This fitting ends a robot's forearm tube and carries the first wrist joint. A technician must be able to take the joint off through the 5 mm gap between joint and tube; there is no access from inside.

Datum: the joint's port face; 0° is the locating screw.
- Port: pilot Ø68, 5 mm deep. Ten M3 threads, 5.3 mm deep, on Ø58 in steps of 30°, none at 0° and 180°.
- Locating screw: M2.5, radial, 2.25 mm above the face, tip at radius 31.4.
- Wire grommet: Ø34, 1.5 mm proud of the face.
- Tube: starts at 10 mm, bore 67 for 25 mm, with an inside keyway at 0°, 3.05 mm wide, 4.5 mm long, to radius 35.
- A rubber ring closes the gap; its tongue reaches in to Ø65.5 between 5 and 9 mm.
- Peak bending 80 N·m.
- 1,500 a year.

The screws have to be tightened through a 5 mm slit, so I put their heads in a groove that opens into it. The part is turned from 6061-T6, with the keyholes milled afterwards.

A 5 mm flange fits the port at Ø67.86. Its ten keyholes let hexagon heads pass through 7 mm round ends; a twist of 11° brings 3.4 mm slots under them. M3 × 10 screws, each with a captive washer 0.5 mm thick, then have 4.5 mm of thread. Behind the flange a groove, 4 mm wide and down to Ø46, takes heads, spanner and later the rubber tongue.

The neck left inside the groove is Ø46 with a 36 mm bore, which clears the grommet. At 80 N·m it sees 80,000 / 5,970 = 13 MPa.

A Ø66.9 spigot, 24 mm long, is bonded into the tube, and a 3 mm dowel in the keyway sets its angle. The spigot is bored to Ø60 to save weight.

The part in build123d (millimetres):

```python
"""Wrist fitting. Bonded in the forearm. The fourth joint twists onto its keyholes, and the spanner works in its groove."""

import math
from types import SimpleNamespace
from build123d import *

WRIST_OFFSET = 102.5  # forearm to axis 5, and axis 4 to axis 6
PORT_PLAY = 0.14  # off a spigot that enters a milled port
BOND = 0.1  # on the diameter of a bonded tube joint
LEAD_IN = 0.5
EDGE = 0.3
CLEAR = {2: 2.4, 2.5: 2.9, 3: 3.4, 4: 4.5, 5: 5.5, 6: 6.6, 8: 9}
CIRCLIP = {22: (1.2, 21, 4.2, 2.8, 1.5), 32: (1.5, 30.3, 5.2, 3.6, 2.6)}  # DIN 471: thickness, groove, height of the lugs, width opposite the gap, shaft beyond the groove


def around(count, first=0):
    return [first + k * 360 / count for k in range(count)]


def screws(d, length, circle, angles):
    """A ring of screws: thread, length, bolt circle and angles."""
    return SimpleNamespace(d=d, length=length, circle=circle, angles=angles)


RIM_SLANT = 10
BOARD = 1.6
STANDOFF = 15
READER_STANDOFF = 6
READER_GAP = 1.3  # encoder tracks to their board: a read head of 0.9, and 0.4 of air set by feeler
POLE_PAIR, TRACK_SPACING, TRACK_WIDTH = 2.56, 3.6, 3  # iC-MU: period of the master track, its distance from the nonius track
RING_LIP = 0.8
MOTOR_RING_TRAVEL = 0.5
LINING = 0.5
MAGNET_OVERHANG = 2
LOCATOR_D, LOCATOR_LENGTH, LOCATOR_SUNK = 2.5, 5, 0.1


class Module:
    """The sizes of one joint module, and the stations along its axis that follow from them."""

    def __init__(self, **sizes):
        vars(self).update(sizes)
        self.port_face = self.port_rim - self.recess
        self.face_z = self.port_face - self.offset
        self.flange_z = self.face_z + self.flange_t
        self.locator_z = (self.recess - LEAD_IN) / 2
        self.bearing_z = self.flange_z + self.wrench_gap
        self.carrier_z = self.bearing_z + self.bearing_w
        self.seat_z = self.carrier_z + self.carrier_flange
        self.boss_z = self.carrier_z - self.boss_pocket
        self.floor_z = self.boss_z + self.gear_length
        self.spline_z = self.floor_z - self.spline_w
        self.shaft_z = self.floor_z - 1.5
        self.back_z = self.floor_z + self.floor_t
        self.web_z = self.back_z + 1
        self.seal_z = self.floor_z + 0.5
        self.front_z = self.seal_z + self.front[2] + 1
        self.rotor_z = self.front_z + self.front[2] + 2
        self.stack_z = self.rotor_z + MAGNET_OVERHANG
        self.stop_z = self.stack_z + self.stack
        self.spring_z = self.stop_z + MAGNET_OVERHANG
        self.clutch_z = self.spring_z + self.clutch_spring[1]
        self.star_z = self.clutch_z + self.pressure_t + LINING
        self.star_top = self.star_z + self.star_t
        self.clip_z = self.star_top + LINING + self.pressure_t
        self.clip_top = self.clip_z + CIRCLIP[self.hub_d][0]
        self.rear_z = self.clip_top + CIRCLIP[self.hub_d][4]
        self.deck_z = self.rear_z + 2
        self.washer_z = self.rear_z + self.rear[2]
        self.plate_z = self.deck_z + self.plate_t
        self.reader_z = self.plate_z + READER_STANDOFF
        self.track_z = self.reader_z - READER_GAP
        self.tail_z = self.track_z - RING_LIP - MOTOR_RING_TRAVEL
        self.guide_z = self.tail_z - self.tail[2]
        self.output_track_z = self.reader_z + BOARD + READER_GAP
        self.head_r = round(self.pole_pairs * POLE_PAIR / (2 * math.pi) - TRACK_SPACING / 2, 2)
        self.track_d = round(2 * self.head_r + TRACK_SPACING + TRACK_WIDTH)
        self.board_z = self.plate_z + STANDOFF
        self.post_top = self.board_z + BOARD + self.post
        self.ring_d = self.bearing_d + 2 * self.ring_wall
        self.rim = Plane((0, 0, self.rim_z)).rotated((0, -RIM_SLANT, 0))


SMALL = Module(
    name="Small", joints=(4, 5, 6), offset=WRIST_OFFSET, rated=10, peak=36, speed=180,
    barrel_d=75, nose_d=73.4, nose_z=-42, scallop_z=-25, scallop_r=64, lip_d=78, rim_z=32.5,
    port_d=73, port_rim=51.5, blend=3,
    cap_d=77, bead_d=81, cap_top=63.5, cap_edge=7, facet_at=21, facets=(90, 270),
    cap_screws=screws(3, 6, 59, around(3, 60)), cap_recess=7.5,
    flange_d=71, band_d=73.8, band_z=-50.6,
    recess=5, spigot_d=68, flange_t=7, wrench_gap=4.5, keyhole=7, twist=11, ring_wall=1.5, ring_play=0.3,
    coupling=screws(3, 12, 58, [a for a in around(12) if a % 180]), flange_screws=screws(3, 12, 40, (45, 75, 165, 195, 285, 315)), race_thread=3.6,
    wall=3, cap_wall=2.8, cap_roof=2, sleeve_wall=2.5, window_d=15, window_z=5, port_ring=30,
    bearing_d=68, seat_d=68.02, bearing_w=10, rollers=50, roller=3, pilot_d=28, race_pilot=54, bearing_screws=screws(3, 16, 61, around(8, 22.5)),
    gear_size=14, gear_d=35.6, gear_length=24.5, spline_d=50, spline_w=6, spline_screws=screws(3, 12, 44, around(6)),
    boss_d=26, boss_t=3, boss_pocket=4, clamp_t=1, boss_screws=screws(3, 8, 20, around(10)),
    cam_screws=screws(2.5, 8, 19.5, around(4, 45)), carrier_flange=3, carrier_d=53.2, floor_t=6,
    seal=(24, 32, 4), front=(25, 32, 4), front_name="6705", rear=(20, 27, 4), rear_name="6704", tail=(12, 18, 4), tail_name="6701",
    stator_d=50, stack=14, overhang=4, stator_rim=1.6, gap_d=35, rotor_bore=26, register_d=48, watts=160, amps=3.3,
    hub_d=22, hub_flats=20.4, brake_d=27, pressure_t=0.8, star_t=1.5, tooth=(3.5, 2, 3), clutch_spring=(6.7, 2.7, 32), spring_wire=0.3,
    pin_d=3, pin_r=20.2, knob_d=4.5, solenoid_d=10, solenoid_thread=6, pin_spring=(0.25, 0.35),
    plate_d=67.4, plate_t=5, plate_screws=screws(3, 10, 61, around(4, 45)), notch=12, notch_r=28, bus_angle=22, leads_angle=158,
    tube_d=12, tube_bore=10, tube_flange=24, tube_screws=screws(2, 6, 18, around(4, 45)), bundle=3,
    pole_pairs=32, ring_screw=(2, 4), ring_screw_angle=200, reader_d=50, reader_screws=screws(2.5, 5, 40, (45, 135)), board_d=67, post=6,
    sockets=dict(TB1=(-1.5, -25.5, 90), J1=(6.8, -23, 90), TB2=(2, 18.5, 0), J2=(7, 10.5, 0), J3=(-27.4, 10.25, 90), J4=(-24, -14.5, 270), J5=(-11, 22, 90)),
)
DOWEL = 3
FORE_DOWEL = 6
FORE_DOWEL_AT = 2.5
FORE_DOWEL_TOP = 34.5
FORE_D = 72
FORE_SPIGOT = 67
FORE_LAP = 24
GROOVE_RING_W = 5
FITTING_FLANGE, FITTING_GROOVE, FITTING_NECK, FITTING_LAND = 5, 4, 46, 69.5
FITTING_BORE, FITTING_ROOM, FITTING_WEB = 36, 60, 6
DOWN = (Align.CENTER, Align.CENTER, Align.MAX)


class Radius(float):
    """Marks a corner of a profile as rounded; a plain number chamfers it."""


def contour(corners):
    """A turned profile's points (r, z, centre of the arc that leads there) from its corners (diameter, z, chamfer or Radius)."""
    spots, points = [Vector(c[0] / 2, c[1]) for c in corners], []
    for k, (corner, at) in enumerate(zip(corners, spots)):
        if len(corner) == 2:
            points.append((at.X, at.Y, None))
            continue
        back, on = (spots[k - 1] - at).normalized(), (spots[(k + 1) % len(spots)] - at).normalized()
        half, cut, centre = math.acos(back.dot(on)) / 2, corner[2], None
        if isinstance(cut, Radius):
            centre = tuple(at + (back + on).normalized() * (cut / math.sin(half)))[:2]
            cut /= math.tan(half)
        points += [(*tuple(at + back * cut)[:2], None), (*tuple(at + on * cut)[:2], centre)]
    return points


def profile(corners):
    """The half section of a turned piece, to be revolved about Z."""
    points = contour(corners)
    with BuildSketch(Plane.XZ) as half:
        with BuildLine():
            for (r0, z0, _), (r1, z1, centre) in zip(points[-1:] + points, points):
                if centre:
                    middle = (Vector(r0 + r1, z0 + z1) / 2 - centre).normalized() * math.dist((r1, z1), centre) + centre
                    ThreePointArc((r0, z0), middle, (r1, z1))
                else:
                    Line((r0, z0), (r1, z1))
        make_face()
    return half.sketch


def annulus(bore, outside, low, high):
    return [(bore, low), (outside, low), (outside, high), (bore, high)]


def polar(radius, angle, z=0):
    return Vector(radius * math.cos(math.radians(angle)), radius * math.sin(math.radians(angle)), z)


def drill(spots, d, depth):
    with Locations(*spots):
        Cylinder(d / 2, depth, align=DOWN, mode=Mode.SUBTRACT)


def locator_notch(m):
    """Radius of the notch's round end, its width and its depth."""
    return m.port_d / 2 - LOCATOR_SUNK - LOCATOR_LENGTH, LOCATOR_D + 0.1, m.locator_z + LOCATOR_D / 2 + 0.5


def cut_keyholes(m, z, thickness):
    """The heads pass the round ends, a twist takes them over the slots, and the locating screw enters its notch."""
    end, width, depth = locator_notch(m)
    with BuildSketch(Plane.XY.offset(z)) as keyholes:
        for a in m.coupling.angles:
            seat, entry = polar(m.coupling.circle / 2, a), polar(m.coupling.circle / 2, a + m.twist)
            SlotCenterPoint((seat + entry) / 2, seat, CLEAR[m.coupling.d])
            with Locations(entry):
                Circle(m.keyhole / 2)
    extrude(keyholes.sketch, thickness, mode=Mode.SUBTRACT)
    with BuildSketch(Plane.XY.offset(z)) as notch:
        SlotCenterPoint((end + 3, 0), (end, 0), width)
    extrude(notch.sketch, depth, mode=Mode.SUBTRACT)


FITTING_DOWEL = Location((FORE_DOWEL_TOP, 0, SMALL.recess + GROOVE_RING_W + FORE_DOWEL_AT), (0, 90, 0))


def wrist_fitting_profile():
    """From the face of the fourth joint's port at z = 0, before the groove is cut."""
    spigot, web, shoulder = SMALL.spigot_d - PORT_PLAY, FITTING_FLANGE + FITTING_GROOVE, SMALL.recess + GROOVE_RING_W
    return [(FITTING_BORE, 0, LEAD_IN), (spigot, 0, LEAD_IN), (spigot, web), (FITTING_LAND, web), (FITTING_LAND, shoulder), (FORE_SPIGOT - BOND, shoulder),
            (FORE_SPIGOT - BOND, shoulder + FORE_LAP, EDGE), (FITTING_ROOM, shoulder + FORE_LAP, LEAD_IN), (FITTING_ROOM, web + FITTING_WEB), (FITTING_BORE, web + FITTING_WEB, LEAD_IN)]


with BuildPart() as fitting:
    revolve(profile(wrist_fitting_profile()), Axis.Z)
    revolve(profile(annulus(FITTING_NECK, FORE_D, FITTING_FLANGE, FITTING_FLANGE + FITTING_GROOVE)), Axis.Z, mode=Mode.SUBTRACT)
    cut_keyholes(SMALL, 0, FITTING_FLANGE)
    drill([FITTING_DOWEL], DOWEL, FORE_DOWEL)

result = fitting.part
```
